- Holds two antennas and the battery leads at the tail of a quadcopter.
- Datum: midway between two rear posts, on the deck's top face; y backward, z up.
- Posts: 5.5 mm across, at x = ±13.5, between deck and roof, 27 mm apart.
- Video antenna: SMA socket, 6.35 mm thread, 8 mm hexagon. Its seat is at y = 10.5, z = 22.8, leaning back 30°. The antenna is 150 mm long and the socket must not turn.
- Control antenna: a sleeved wire, 1.9 mm thick, along x at y = 22.5, z = 10. Its centre block is 12 x 6 x 4.5 mm; a thin lead leaves it forward.
- Battery leads: two, 5.5 mm thick, at x = ±3, z = 23, passing y = -13.5. Pulls on the plug must end here, by a tie 2.5 mm wide.
- Crashes bend the antennas.
- 5,000 a year.

A stiff bracket would pass a crash on to the antenna; TPU gives and springs back. At 5,000 a year a mould pays, even with a side core on each hand.

Two sleeves, 10 mm across, slip over the posts. They are 0.4 mm longer than the gap, so the plates squeeze them, and a 5.2 mm waist in each bore grips its post. No screws are needed.

A shelf leans back 30° between the sleeves, 3 mm thick at the antenna's seat. The SMA hexagon lies in a channel under it, whose flanks stop it turning. Two fins reach back to clips: the wire snaps through a 1.3 mm throat into a 1.7 mm seat and stays pinched. A bar with two lugs locates its centre block.

A bridge reaches forward, with two grooves for the leads and slots for the tie. Sleeves, fins and shelf have 1° of draft and the bores 0.6°; the bridge is too low to need any. The side cores form the clips and the fins' windows, which the main pull couldn't release.

The model, in CadQuery:

```python
"""Tail holder. Two sleeves for the rear posts carry the antenna's shelf, the battery leads' bridge and, on two fins, the dipole. In the frame's coordinates: z = 0 is the ground, and the brief's datum lies at (0, 114.5, 16)."""

import math
import cadquery as cq

LOWER_T = 3
ARM_T = 7
MAIN_T = 3
POST_D, POST_H = 5.5, 27
BUTTON_HEADS = {3: (5.7, 1.65, 2), 4: (7.6, 2.2, 2.5)}  # ISO 7380: across, high, key
M4_WASHER = (9, 4.3, 0.8)  # ISO 7089
Z_LOWER = BUTTON_HEADS[4][1] + M4_WASHER[2]  # underside of the quadcopter's lowest plate, above the ground
Z_ARM = Z_LOWER + LOWER_T
Z_MAIN = Z_ARM + ARM_T
Z_DECK = Z_MAIN + MAIN_T
Z_TOP = Z_DECK + POST_H
TAIL_POST = (13.5, 114.5)
TIE_W = 2.5
TIE_T = 1
LEAD_IN = 0.3
BATTERY_LEAD_D = 5.5  # 10 AWG silicone wire
DIPOLE_Y = 137
Z_DIPOLE = Z_DECK + 10
DIPOLE_D = 1.9
ANTENNA_TILT = 30
SMA_D = 6.35
SMA_AF = 8
SHELF_AT, SHELF_T, SHELF_ENDS = (0, 125, Z_TOP - 4.2), 3, (119.2, 120)  # front face, and knee
HOLDER_D, HOLDER_PLAY, HOLDER_DRAFT, BORE_DRAFT = 10, 0.5, 1, 0.6
FIN_T, CLIP_X, CLIP_D, CLIP_L = 3.8, 24, 7, 5
FIN_ROWS = [(117, Z_DECK + 0.3, Z_TOP - 3.8), (DIPOLE_Y, Z_DIPOLE - 3.2, Z_DIPOLE + 3.2)]  # y, lower and upper edge
FIN_WINDOW, WINDOW_R = [(121, Z_DECK + 5), (132, Z_DIPOLE), (121, Z_DECK + 17)], 1
CLIP_GAP, CLIP_SEAT = 1.3, 1.7  # the dipole's sleeve squeezes through the one and stays pinched in the other
DIPOLE_CENTRE, BAR_T, BAR_H, LUG_W, LUG_L, LUG_PLAY, NOTCH = (12, 6, 4.5), 2.5, 6, 2, 1.8, 0.2, 2.4
SLEEVE_NIP, WAIST_NIP, WAIST_L = 0.4, 0.3, 3  # the plates squeeze the sleeves, and a waist in each grips the post
HEX_PLAY, CHANNEL_END = 0.2, 128.5  # the antenna's socket lies in a channel under the shelf
LEAD_TIE_Y, TIED_LEAD_X, Z_OVER = 101, 3, Z_TOP - 4  # the battery leads lie on a bridge ahead of the sleeves
BRIDGE_L, BRIDGE_T, BRIDGE_HALF, BRIDGE_GROOVE = 8, 4, 8.5, 1.2


def both_sides(points):
    return [(side * x, y) for x, y in points for side in (1, -1)]


def whole(half):
    """The outline of which this is the +x half."""
    return half + [(-x, y) for x, y in reversed(half)]


TIED_W, Z_BRIDGE = 2 * TIED_LEAD_X + BATTERY_LEAD_D, Z_OVER - BATTERY_LEAD_D / 2 + BRIDGE_GROOVE


def shelf_plane():
    """The face that the antenna's socket is screwed to; z runs up the antenna."""
    tilt = math.radians(ANTENNA_TILT)
    return cq.Plane(SHELF_AT, (1, 0, 0), (0, math.sin(tilt), math.cos(tilt)))


def underside(y):
    """Height of the shelf's underside, whose plane passes through the dipole."""
    return Z_DIPOLE + (DIPOLE_Y - y) * math.tan(math.radians(ANTENNA_TILT))


def drafted(start, end, low, high, parting):
    """A wall's section (across, z), thickest where it crosses the parting, whose heights at both faces are given."""
    lean = math.tan(math.radians(HOLDER_DRAFT))
    first, second = [[(face + inward * lean * abs(z - level), z) for z in (low, level, high)] for face, inward, level in zip((start, end), (1, -1), parting)]
    return first[::-1] + second


Z_PARTING, BAR_Y = underside(SHELF_ENDS[1]), DIPOLE_Y - DIPOLE_CENTRE[1] / 2


def fin_window():
    """What a side core takes out of the fin on +x."""
    outline = cq.Sketch().polygon([*FIN_WINDOW, FIN_WINDOW[0]]).vertices().fillet(WINDOW_R)
    return (
        cq.Workplane("YZ", origin=(CLIP_X + CLIP_L / 2, 0, 0))
        .placeSketch(outline)
        .extrude(TAIL_POST[0] - CLIP_X - CLIP_L / 2, taper=HOLDER_DRAFT)
    )


def clip_slot():
    """Seat, throat and flared mouth of the clip on +x, from the same side core."""
    mouth = [(0, CLIP_GAP / 2), (DIPOLE_D * 0.75, CLIP_GAP / 2), (CLIP_D / 2 + HOLDER_PLAY, DIPOLE_D * 0.85)]
    return (
        cq.Workplane("YZ", origin=(CLIP_X + CLIP_L / 2, DIPOLE_Y, Z_DIPOLE))
        .circle(CLIP_SEAT / 2)
        .extrude(-CLIP_L - HOLDER_PLAY)
        .polyline([(y, -z) for y, z in mouth] + mouth[::-1])
        .close()
        .extrude(-CLIP_L - HOLDER_PLAY)
    )


def socket_channel():
    """Takes the hexagon of the antenna's socket between its flanks, so that it can't turn."""
    length = CHANNEL_END - SHELF_ENDS[0] + 1
    shelf = (
        cq.Workplane(shelf_plane())
        .workplane(offset=-SHELF_T)
        .box(2 * POST_H, 2 * POST_H, POST_H, centered=(True, True, False))
    )
    return (
        cq.Workplane("XY", origin=(0, CHANNEL_END - length / 2, underside(CHANNEL_END) - 1))
        .rect(SMA_AF + 2 * HEX_PLAY, length)
        .extrude(POST_H / 2, taper=BORE_DRAFT)
        .cut(shelf)
    )


def shelf_blank():
    """From the sleeves down to the bar"""
    (x, y), (front, knee) = TAIL_POST, SHELF_ENDS
    crest, back = Z_TOP - 1, drafted(0, BAR_Y, Z_DIPOLE, Z_TOP - 1, [underside(BAR_Y)] * 2)[4:]
    corners = whole([(x - 7, front), (x - 3, y + 0.5), (x, y + 3), (SMA_AF, BAR_Y + 1)])
    outline = cq.Sketch().polygon([*corners, corners[0]]).vertices(">>Y[-2]").fillet(2)
    plan = (
        cq.Workplane("XY", origin=(0, 0, Z_DIPOLE))
        .placeSketch(outline)
        .extrude(crest - Z_DIPOLE, taper=HOLDER_DRAFT)
    )
    above = cq.Workplane(shelf_plane()).box(2 * POST_H, 2 * POST_H, POST_H, centered=(True, True, False))
    return (
        cq.Workplane("YZ")
        .polyline([(y, crest), (y, Z_PARTING), (knee, Z_PARTING), *back])
        .close()
        .extrude(x, both=True)
        .intersect(plan)
        .cut(above)
    )


x, y = TAIL_POST
low, high = Z_DECK - SLEEVE_NIP / 2, Z_TOP + SLEEVE_NIP / 2
waist, flare = (POST_D - WAIST_NIP) / 2, math.tan(math.radians(BORE_DRAFT))
mouth = waist + flare * (Z_PARTING - WAIST_L - low)
front, back = LEAD_TIE_Y - BRIDGE_L / 2, LEAD_TIE_Y + BRIDGE_L / 2
bar_low, bar_high = Z_DIPOLE - DIPOLE_CENTRE[2] / 2, Z_DIPOLE - DIPOLE_CENTRE[2] / 2 + BAR_H
clip_y, lug_x = DIPOLE_Y - CLIP_D / 2, (DIPOLE_CENTRE[0] + LUG_PLAY) / 2

sleeve = (
    cq.Workplane("XZ", origin=(x, y, 0))
    .polyline([(0, high), (0, low), *drafted(0, HOLDER_D / 2, low, high, [Z_PARTING] * 2)[3:]])
    .close()
    .revolve(360, (0, 0, 0), (0, 1, 0))
)

sections = []
for row, lower, upper in FIN_ROWS:
    middle = x + (row - y) * (CLIP_X - x) / (DIPOLE_Y - y)
    section = drafted(middle - FIN_T / 2, middle + FIN_T / 2, lower, upper, [underside(row)] * 2)
    sections.append(cq.Wire.makePolygon([cq.Vector(across, row, z) for across, z in section], close=True))
fin = cq.Workplane(obj=cq.Solid.makeLoft(sections, True)).cut(fin_window())

clip = (
    cq.Workplane("YZ", origin=(CLIP_X, 0, 0))
    .polyline([
        *drafted(clip_y - LEAD_IN, 0, Z_DIPOLE - CLIP_D / 2, Z_DIPOLE + CLIP_D / 2, [underside(clip_y - LEAD_IN)] * 2)[:3],
        (DIPOLE_Y, Z_DIPOLE - CLIP_D / 2),
    ])
    .threePointArc((DIPOLE_Y + CLIP_D / 2, Z_DIPOLE), (DIPOLE_Y, Z_DIPOLE + CLIP_D / 2))
    .close()
    .extrude(CLIP_L / 2, both=True)
)

# bar from fin to fin, which the dipole's centre lies against
bar = (
    cq.Workplane("YZ")
    .polyline(drafted(BAR_Y - BAR_T, BAR_Y, bar_low, bar_high, [underside(BAR_Y - BAR_T), underside(BAR_Y)]))
    .close()
    .extrude(CLIP_X - CLIP_L / 2 + HOLDER_PLAY)
)

# a lug on each side of that centre
lug = (
    cq.Workplane("YZ", origin=(lug_x, 0, 0))
    .polyline(drafted(BAR_Y - 1, BAR_Y + LUG_L, bar_low, bar_high, [Z_DIPOLE, underside(BAR_Y + LUG_L)]))
    .close()
    .extrude(LUG_W)
)

holder = sleeve.union(fin).union(clip).cut(clip_slot()).union(bar).union(lug).mirror("YZ", union=True)

# the dipole's lead goes in from below
notch = cq.Workplane("XY", origin=(0, BAR_Y, Z_DIPOLE + NOTCH / 2 - BAR_H)).box(
    NOTCH, 3 * BAR_T, BAR_H, centered=(True, True, False)
)
socket_hole = cq.Workplane(shelf_plane()).circle((SMA_D + HOLDER_PLAY) / 2).extrude(SHELF_T + 0.5, both=True)
holder = holder.cut(notch).union(shelf_blank()).cut(socket_channel()).cut(socket_hole)

# bridge, with slots for the tie; it stands only 2 mm to each side of the parting
bridge = (
    cq.Workplane("XY", origin=(0, 0, Z_BRIDGE))
    .polyline(whole([(BRIDGE_HALF, front), (x + 1, y - 3), (x - 3.5, y - 1), (TIED_W / 2 + 1, back)]))
    .close()
    .extrude(-BRIDGE_T)
    .edges("|Z")
    .edges("<Y or >>Y[-3]")
    .fillet(2)
)
slots = (
    cq.Workplane("XY", origin=(0, 0, Z_BRIDGE))
    .pushPoints(both_sides([((TIED_W + TIE_T) / 2, LEAD_TIE_Y)]))
    .rect(TIE_T + HOLDER_PLAY, TIE_W + HOLDER_PLAY)
    .extrude(-BRIDGE_T)
)
# grooves for the leads
grooves = (
    cq.Workplane("XZ", origin=(0, LEAD_TIE_Y, Z_OVER))
    .pushPoints(both_sides([(TIED_LEAD_X, 0)]))
    .circle(BATTERY_LEAD_D / 2)
    .extrude(BRIDGE_L / 2 + 1, both=True)
)
holder = holder.union(bridge.cut(slots).cut(grooves))

bore = (
    cq.Workplane("XZ")
    .polyline([
        (0, low), (mouth + LEAD_IN, low), (mouth, low + LEAD_IN), (waist, Z_PARTING - WAIST_L), (waist, Z_PARTING),
        (waist + flare * (high - Z_PARTING), high), (0, high),
    ])
    .close()
    .revolve(360, (0, 0, 0), (0, 1, 0))
)
for place in both_sides([TAIL_POST]):
    holder = holder.cut(bore.translate((*place, 0)))

result = holder
```
